Each joint drive of a powered suit is bolted to a 4 mm plate through this part, which also holds the output bearing. Datum: the plate's face on the drive axis, z toward the motor.

- Plate: 70.2 mm hole; six M4 screws on an 80 mm circle from 0°, entering from the plate's far side.
- Crossed roller bearing 50 × 66 × 8, from z 0 to 8. Its outer ring must be clamped without play.
- Reducer: its face lies at z 12, and its 66 mm spigot presses the ring at z 8. Six M3 screws at radius 40.5, from 30°, pull it down. Two 3 mm dowels at radius 37, at 75° and 255°, carry its torque.
- A 54 mm output flange turns inside, from z -5 to 0; keep dust out round it.
- A 10 mm wide sensor lies at 180°, from z 8.7 up.
- Torque 65 N m at peak.
- A cover ring of 88.4 mm bore surrounds it.
- 800 a year.

The bearing seat sets the drive's accuracy, so I turn it from 6061 bar together with its shoulder and the outside in one chucking. The 69.9 mm pilot follows in a second, and holes and lugs are milled.

The seat is 66.03 mm, a slip fit, because the ring is clamped rather than pressed. The housing stops at z 11.8, so the reducer's screws load the ring before the faces can touch across the last 0.2 mm. In front, a 1.9 mm lip closes to 0.3 mm round the output flange and slows dust without rubbing.

Outside, a 72 mm ring leaves 3 mm round the seat, and lugs grow only where there are screws and dowels. At 65 N m each dowel takes 65,250 / 74 = 880 N. Over the 3.8 mm that it sits in the housing, that is 77 MPa, well under the alloy's 276 MPa yield. The mounting threads run right through, and a 10.4 mm notch clears the sensor.

CAD program (FreeCAD, mm):

```python
"""Bearing housing."""

import FreeCAD as App
import Part
from FreeCAD import Vector
from math import cos, radians, sin

PITCH = {2: 0.4, 2.5: 0.45, 3: 0.5, 4: 0.7, 5: 0.8}  # ISO 261 coarse threads
LEAD = 0.4  # lead-in chamfer
TIGHT = 0.02
SMALL_DOWEL_D = 3
SLIP = 0.03
MODULE_D = 88
NECK_D = 72
LOBE_D = 6.6
PILOT_D = 70
PILOT_H = 2.5
MOUNT_R = 40
TIE_R = 40.5
ROLLER_D = 66
INNER_SEAT_D = 54
OUTER_SEAT_D = 61
GEAR_Z = 12
PRESSER_GAP = 0.2
ENCODER_Z = 8.7
READ_HEAD_W = 10
BLEND_R = 5  # in the corners between the lugs and the ring

Z_AXIS = Vector(0, 0, 1)


def polar(radius, angle):
    return radius * cos(radians(angle)), radius * sin(radians(angle))


def circle_of(radius, count=6, start=0):
    return [polar(radius, start + 360 * k / count) for k in range(count)]


def half_section(profile):
    """Corners in the XZ plane of a turned profile of (diameter, z) or (diameter, z, chamfer)."""
    corners, points = [Vector(p[0] / 2, 0, p[1]) for p in profile], []
    for k, (corner, given) in enumerate(zip(corners, profile)):
        neighbours = corners[k - 1], corners[(k + 1) % len(corners)]
        points += [corner + (n - corner).normalize() * given[2] for n in neighbours] if given[2:] else [corner]
    return points


def turn(profile):
    """Revolves a profile about z."""
    points = half_section(profile)
    section = Part.Face(Part.makePolygon(points + points[:1]))
    return section.revolve(Vector(0, 0, 0), Z_AXIS, 360)


def drill(top, points, diameter, depth):
    """Cutters for holes that go down from a height."""
    return [Part.makeCylinder(diameter / 2, depth, Vector(x, y, top - depth)) for x, y in points]


def core_depth(size, depth):
    return depth + 2 * PITCH[size]


def tap(top, points, size, depth):
    """Blind tapped holes, drilled two pitches deeper than their thread."""
    return drill(top, points, size, depth) + drill(top, points, size - PITCH[size], core_depth(size, depth))


HOUSING_TOP = GEAR_Z - PRESSER_GAP
BEARING_HOUSING = [
    (INNER_SEAT_D + 0.6, -PILOT_H), (PILOT_D - 0.1, -PILOT_H, LEAD), (PILOT_D - 0.1, 0), (MODULE_D, 0),
    (MODULE_D, HOUSING_TOP), (ROLLER_D + SLIP, HOUSING_TOP, LEAD), (ROLLER_D + SLIP, 0), (OUTER_SEAT_D, 0), (OUTER_SEAT_D, -0.6),
    (INNER_SEAT_D + 0.6, -0.6)]
TIE_SCREWS, MOUNT_SCREWS = circle_of(TIE_R, start=30), circle_of(MOUNT_R)
DOWEL_R = 37
DOWEL_CLOCK = 75
CASE_DOWELS = circle_of(DOWEL_R, 2, DOWEL_CLOCK)
CASE_LUGS = ((TIE_R, 6, 30, LOBE_D), (DOWEL_R, 2, DOWEL_CLOCK, LOBE_D))  # radius, count, first angle, width
TIE_THREAD = 8
NOTCH_W = READ_HEAD_W + 0.4


def make_lug(radius, half_width):
    """A round-ended lug along x, 1 mm thick."""
    a, b = Vector(radius - 6, -half_width, 0), Vector(radius, -half_width, 0)
    c, d = Vector(radius, half_width, 0), Vector(radius - 6, half_width, 0)
    wire = Part.Wire([
        Part.LineSegment(a, b).toShape(),
        Part.Arc(b, Vector(radius + half_width, 0, 0), c).toShape(),
        Part.LineSegment(c, d).toShape(),
        Part.LineSegment(d, a).toShape()])
    return Part.Face(wire).extrude(Z_AXIS)


def lugged_outline(diameter, lugs):
    # drawn oversize by the blend radius, then offset inwards to round the inner corners
    ring = Part.makeCylinder(diameter / 2 + BLEND_R, 1)
    pieces = []
    for radius, count, start, width in lugs:
        lug = make_lug(radius, width / 2 + BLEND_R)
        pieces += [lug.rotated(Vector(0, 0, 0), Z_AXIS, start + 360 * k / count) for k in range(count)]
    oversize = ring.multiFuse(pieces).removeSplitter()
    base = [f for f in oversize.Faces if f.CenterOfMass.z < 1e-4][0]
    return Part.Face(base.OuterWire).makeOffset2D(-BLEND_R)


def neck_outline():
    """The ring round the output bearing, with a lug for each screw and dowel."""
    return lugged_outline(NECK_D, (*CASE_LUGS, (MOUNT_R, 6, 0, 9)))


def make_bearing_housing():
    # turned by 15 degrees to keep the seam clear of the lugs
    piece = turn(BEARING_HOUSING).rotated(Vector(0, 0, 0), Z_AXIS, 15)
    neck = neck_outline().translated(Vector(0, 0, -GEAR_Z)).extrude(Vector(0, 0, 2 * GEAR_Z))
    piece = piece.common(neck)
    cutters = drill(HOUSING_TOP, MOUNT_SCREWS, 4, HOUSING_TOP)
    cutters += drill(HOUSING_TOP, CASE_DOWELS, SMALL_DOWEL_D - TIGHT, HOUSING_TOP)
    cutters += tap(HOUSING_TOP, TIE_SCREWS, 3, TIE_THREAD)
    cutters.append(Part.makeBox(MODULE_D, NOTCH_W, GEAR_Z - ENCODER_Z, Vector(-MODULE_D, -NOTCH_W / 2, ENCODER_Z)))
    for cutter in cutters:
        piece = piece.cut(cutter)
    return piece


result = make_bearing_housing()
Part.show(result)
```
